Three fans blow into a heat-sink duct in a rack module. Design the wall that holds them and stops air from flowing back round them.

x is from the middle, y back from the front face, z up from the underside. The fans are 92 mm square and 38 mm deep, 220 g each, with an 88 mm bore. They sit at x=0 and ±130, z=50, outlet face at y=78. Four M4 × 45 screws each, on an 82.5 mm square, come from the front and need threads.

The case's inner walls are at x=±213.3. The floor's top is at z=1.5, with upright M4 studs at x=±65, y=89. A deck's underside is at z=99. M4 screws come down through it at x=±65 and ±197, y=68.5, and need threads too. The duct's side walls begin at y=80.

One per module, 1,000 a year, indoor air at 40 °C.

The job is a flat wall with feet, so it is one 1.5 mm galvanised sheet, laser cut, with its tabs folded out of the same blank.

The wall is 425.6 × 96.9 mm. That leaves 0.5 mm at each side and 0.3 mm at floor and deck, small enough to hold back the air and still let it drop in. Three 88 mm openings match the fans' bores.

Four top tabs, 26 mm wide and 20 mm long, fold forward under the deck. Two stand in the 38 mm gaps between fans and two outside them, so none touches a fan. Two foot tabs fold back over the floor studs. Reliefs beside the bends keep the wall flat. The two outermost run out through the wall's ends. Cut to the others' width, they would stop 0.8 mm short and leave a spike 0.8 mm wide and 3 mm high at each top corner, too thin for 1.5 mm sheet.

Fans and deck both need threads, and 1.5 mm is too thin to tap for M4. Sixteen clinch nuts go into 5.4 mm holes: twelve for the fans, four in the top tabs.

CAD program (FreeCAD, mm):

```python
"""Fan plate."""

import math

import FreeCAD as App
import Part
from FreeCAD import Vector

SIDES = (-1, 1)
UP = Vector(0, 0, 1)
BACK = Vector(0, 1, 0)
CLEAR = {2.5: 2.9, 3: 3.4, 4: 4.5, 5: 5.5, 6: 6.6, 8: 8.4, 10: 11, 12: 13.5}
CLINCH = {3: (4.2, 6.3, 1.5), 4: (5.4, 7.9, 2), 5: (6.4, 8.7, 2), 6: (8.7, 11, 4), 8: (10.5, 12.7, 5.5)}  # hole, body, height
T = 1.5  # sheet; its cut edges are brushed, and drawn square
R = 1.5  # inside bend radius
BEND = R + T
WIDTH = 433
HALF = WIDTH / 2
FIT = 0.2  # on each face of a side wall, for paint and the scatter of the bends
WALL = HALF - T - FIT  # outer face of a side wall
INSIDE = WALL - T
PHASE_PITCH = 130
PHASE_X = (-PHASE_PITCH, 0, PHASE_PITCH)  # middles of the fans
GRID_Z = 167.5
SEAT_LOW = -6
TONGUE_T = 3
TONGUE_TOP = SEAT_LOW - TONGUE_T
FAN_P = 82.5
FAN_Y = 40
FAN_Z = 50
FAN_T = 38
FAN_BORE = 88
PLATE_Y = FAN_Y + FAN_T
TAB_W, TAB_L, TAB_SCREW = 26, 20, 11  # fan plate's tabs
PLATE_TOP_X, PLATE_FOOT_X = (-197, -65, 65, 197), (-65, 65)
BAR_T = 5
GRID_BAR_Z = GRID_Z + TONGUE_TOP - TONGUE_T - BAR_T  # underside of the busbars above the deck
GRID_POST_H = 50
DECK_Z = GRID_BAR_Z - GRID_POST_H


def corners(size):
    return [(a * size[0] / 2, b * size[1] / 2) for a in SIDES for b in SIDES]


FAN_SEATS = [Vector(x + a, PLATE_Y, FAN_Z + b) for x in PHASE_X for a, b in corners((FAN_P, FAN_P))]
PLATE_SCREWS = [Vector(x, PLATE_Y + T - TAB_SCREW, DECK_Z - 2 * T) for x in PLATE_TOP_X]
PLATE_STUDS = [Vector(x, PLATE_Y + TAB_SCREW, T) for x in PLATE_FOOT_X]


def folded(x, path):
    """A tab centred at x, with one square bend. The path (y, z) is its outer face."""
    root, corner, tip = [Vector(x - TAB_W / 2, y, z) for y, z in path]
    u = (root - corner).normalize()
    v = (tip - corner).normalize()
    centre = corner + (u + v) * BEND
    middle = (u + v) * math.sqrt(0.5)
    outer = Part.Arc(corner + u * BEND, centre - middle * BEND, corner + v * BEND)
    inner = Part.Arc(corner + u * T + v * BEND, centre - middle * R, corner + v * T + u * BEND)
    section = Part.Wire([
        Part.makeLine(root, corner + u * BEND),
        outer.toShape(),
        Part.makeLine(corner + v * BEND, tip),
        Part.makeLine(tip, tip + u * T),
        Part.makeLine(tip + u * T, corner + u * T + v * BEND),
        inner.toShape(),
        Part.makeLine(corner + v * T + u * BEND, root + v * T),
        Part.makeLine(root + v * T, root),
    ])
    return Part.Face(section).extrude(Vector(TAB_W, 0, 0))


def pierce(points, way, d, depth=T):
    """Cutters for holes from each point into the metal."""
    return [Part.makeCylinder(d / 2, depth, point, way) for point in points]


low, high = T + BEND, DECK_Z - T - BEND

# Blank with chamfered corners
w = INSIDE - 0.5
bottom, top = T + 0.3, DECK_Z - T - 0.3
c = 2
outline = [
    (-w + c, bottom), (w - c, bottom), (w, bottom + c), (w, top - c),
    (w - c, top), (-w + c, top), (-w, top - c), (-w, bottom + c), (-w + c, bottom),
]
blank = Part.Face(Part.makePolygon([Vector(x, PLATE_Y, z) for x, z in outline]))
plate = blank.extrude(Vector(0, T, 0))

openings = pierce([Vector(x, PLATE_Y, FAN_Z) for x in PHASE_X], BACK, FAN_BORE)
relief_w, relief_h = TAB_W + 4, 2 * BEND + 3
for x, z in [(x, DECK_Z - T) for x in PLATE_TOP_X] + [(x, T) for x in PLATE_FOOT_X]:
    # bend reliefs; the two outermost run out through the wall's ends
    left = -INSIDE if x == PLATE_TOP_X[0] else x - relief_w / 2
    right = INSIDE if x == PLATE_TOP_X[-1] else x + relief_w / 2
    openings.append(Part.makeBox(right - left, T, relief_h, Vector(left, PLATE_Y, z - relief_h / 2)))
plate = plate.cut(openings)

tabs = []
for x in PLATE_TOP_X:
    tabs.append(folded(x, [(PLATE_Y + T, high - 2), (PLATE_Y + T, DECK_Z - T), (PLATE_Y + T - TAB_L, DECK_Z - T)]))
for x in PLATE_FOOT_X:
    tabs.append(folded(x, [(PLATE_Y, low + 2), (PLATE_Y, T), (PLATE_Y + TAB_L, T)]))
plate = plate.fuse(tabs).removeSplitter()

holes = pierce(FAN_SEATS, BACK, CLINCH[4][0])
holes += pierce(PLATE_SCREWS, UP, CLINCH[4][0])
holes += pierce(PLATE_STUDS, UP, CLEAR[4])
plate = plate.cut(holes)

result = plate
Part.show(result)
```
